We need the body of a pocket clicker toy. It holds four bought keyboard switches and hangs from a chain.

Datum: the seat under the switch flanges, at the toy's centre, z up. The switch axes are at x, y = ±10.5 mm. Each switch has a 15.6 mm square flange, 1 mm thick, and a 14.0 mm square body below it. Two opposite clips, 3.6 mm wide, spring out 0.5 mm and catch 1.5 mm below the seat. Pins reach z = -8.3.

Above each switch an 18.2 mm square cap, corners R4.8, has its lower edge at z = 6.6 at rest and 2.6 when pressed. The body should hide the switches.

The chain has 2 mm balls at 2.85 mm pitch. Loads are 50 N down on each cap, off centre too, 67 N up at each switch, and 50 N on the chain. Pocket use, up to 40 °C. Make 400 a year.

At 400 a year I print it in PLA, floor on the bed and without support. Each switch snaps into a 14.0 mm opening under a 1.4 mm lip, which leaves the clips 0.1 mm for droop. Pockets in all four walls let it face any way, and gel glue under the flange stops it shifting.

The floor lies 8.6 mm below the seat, 0.3 mm clear of the pins. The wells are 19 mm square, 0.4 mm clear of the caps, with 1.2 mm outer walls. Their rim is at z = 9.2, so a resting cap still sits 2.6 mm inside. A shelf at z = 2.4 catches a cap that is pushed down on its edge.

The chain runs through a 3 mm tunnel in a lug on the back wall. The tunnel is bowed so that both ends point outward. The bar in front is 2.3 mm thick at its middle, about 12 mm² joined above and below, so 50 N shears it at 2 MPa. The lug's underside slopes at 45° so that it prints unsupported.

The model, in FreeCAD:

```python
"""Base. Here z = 0 is the underside of the floor; the brief's datum, the seat under the switch flanges, is at LEDGE_Z = 9.8."""

import math

import FreeCAD as App
import Part
from FreeCAD import Vector

SWITCH_BELOW = 5
SWITCH_ABOVE = 6.6
SWITCH_CORNER = 1
FLANGE = 15.6
PIN_LENGTH = 3.3
TRAVEL = 4
PITCH = 21
WELL = 19
WELL_R = 5.2
WALL = 1.2
NOTCH_R = 3
EDGE_BREAK = 0.4
BASE_H = 19
FLOOR = 1.2
OPENING = 14  # MX plate cut-out
LIP = 1.4  # MX plate, 1.5 +-0.1 thick; the low end leaves 0.1 for the droop of its underside
PIN_ROOM = 0.3
FLANGE_ROOM = 0.3
OVERTRAVEL = 0.2  # from a fully pressed cap's skirt to the shelf under it
POCKET = (0.8, 5, 3)  # depth, width and height of the room for a clip
LEDGE_Z = FLOOR + PIN_ROOM + PIN_LENGTH + SWITCH_BELOW
SHELF_Z = LEDGE_Z + SWITCH_ABOVE - TRAVEL - OVERTRAVEL
CELL = WELL + 2 * WALL
BACK = (PITCH + CELL) / 2
LUG_X = -PITCH / 2
LUG_W = 15
LUG_OUT = 3.8
LUG_R = 5.5
LUG_NOSE = (4.6, 9.4)  # heights of the lug's outer face
LUG_TOP = 13
LUG_BLEND = 2
TUNNEL_D = 3
TUNNEL_Z = 7
TUNNEL_BOW = 6  # radius of the tunnel's centre line
TUNNEL_CENTRE = (LUG_X, BACK + TUNNEL_BOW, TUNNEL_Z)

X = Vector(1, 0, 0)
Z = Vector(0, 0, 1)


def edges_along(shape, axis):
    """The edges of a shape that run parallel to an axis."""
    return [e for e in shape.Edges if abs(e.tangentAt(e.FirstParameter).dot(axis)) > 0.99]


def block(centre, length, width, height, radius=0):
    """A box that stands on the given centre, its upright edges rounded."""
    box = Part.makeBox(length, width, height, centre - Vector(length / 2, width / 2, 0))
    return box.makeFillet(radius, edges_along(box, Z)) if radius else box


def lug():
    """A rounded bulge, its underside at 45 degrees so that it prints without support."""
    root, tip = BACK - WALL, BACK + LUG_OUT
    profile = [
        (root, LUG_NOSE[0] - LUG_OUT),
        (BACK, LUG_NOSE[0] - LUG_OUT),
        (tip, LUG_NOSE[0]),
        (tip, LUG_NOSE[1]),
        (root, LUG_TOP),
    ]
    points = [Vector(LUG_X - LUG_W / 2, y, z) for y, z in profile]
    bulge = Part.Face(Part.makePolygon(points + points[:1])).extrude(X * LUG_W)
    nose = [e for e in edges_along(bulge, X) if e.CenterOfMass.y > tip - 0.01]
    bulge = bulge.makeFillet(LUG_BLEND, nose)
    plan = block(Vector(LUG_X, tip - LUG_W / 2, 0), LUG_W, LUG_W, BASE_H, LUG_R)
    return bulge.common(plan)


def grid(z):
    """The centres of the four switches at height z."""
    return [Vector(x, y, z) for x in (-PITCH / 2, PITCH / 2) for y in (-PITCH / 2, PITCH / 2)]


# a quarter of the outline, clockwise: the notch at the back, then round the corner to the next notch
corner_r = WELL_R + WALL
near = BACK - CELL + corner_r
far = BACK - corner_r
reach = corner_r + NOTCH_R
notch_y = far + math.sqrt(reach**2 - near**2)
angle = math.degrees(math.acos(near / reach))
quarter = [
    Part.makeCircle(NOTCH_R, Vector(0, notch_y, 0), Z, 180 + angle, 360 - angle),
    Part.makeCircle(corner_r, Vector(near, far, 0), Z, 90, 180 - angle),
    Part.makeLine(Vector(near, BACK, 0), Vector(far, BACK, 0)),
    Part.makeCircle(corner_r, Vector(far, far, 0), Z, 0, 90),
    Part.makeLine(Vector(BACK, far, 0), Vector(BACK, near, 0)),
    Part.makeCircle(corner_r, Vector(far, near, 0), Z, 270 + angle, 360),
]
outline = Part.Wire([e.rotated(Vector(0, 0, 0), Z, turn) for turn in (0, 270, 180, 90) for e in quarter])

base = Part.Face(outline).extrude(Z * BASE_H)
rims = [e for f in base.Faces if abs(f.normalAt(0, 0).z) > 0.99 for e in f.Edges]
base = base.makeChamfer(EDGE_BREAK, rims)
base = base.fuse(lug())
base = base.cut(Part.makeTorus(TUNNEL_BOW, TUNNEL_D / 2, Vector(*TUNNEL_CENTRE), Z))

# the shelf catches a cap that is pressed hard on its edge
for centre in grid(SHELF_Z):
    base = base.cut(block(centre, WELL, WELL, BASE_H - SHELF_Z, WELL_R))
seat = FLANGE + 2 * FLANGE_ROOM
for centre in grid(LEDGE_Z):
    base = base.cut(block(centre, seat, seat, SHELF_Z - LEDGE_Z, SWITCH_CORNER + FLANGE_ROOM))
for centre in grid(FLOOR):
    base = base.cut(block(centre, OPENING, OPENING, LEDGE_Z - FLOOR))

# the clips spring out under the lip, whichever way the switch faces
for centre in grid(LEDGE_Z - LIP - POCKET[2]):
    base = base.cut(block(centre, OPENING + 2 * POCKET[0], POCKET[1], POCKET[2]))
    base = base.cut(block(centre, POCKET[1], OPENING + 2 * POCKET[0], POCKET[2]))

result = base.removeSplitter()
Part.show(result)
```
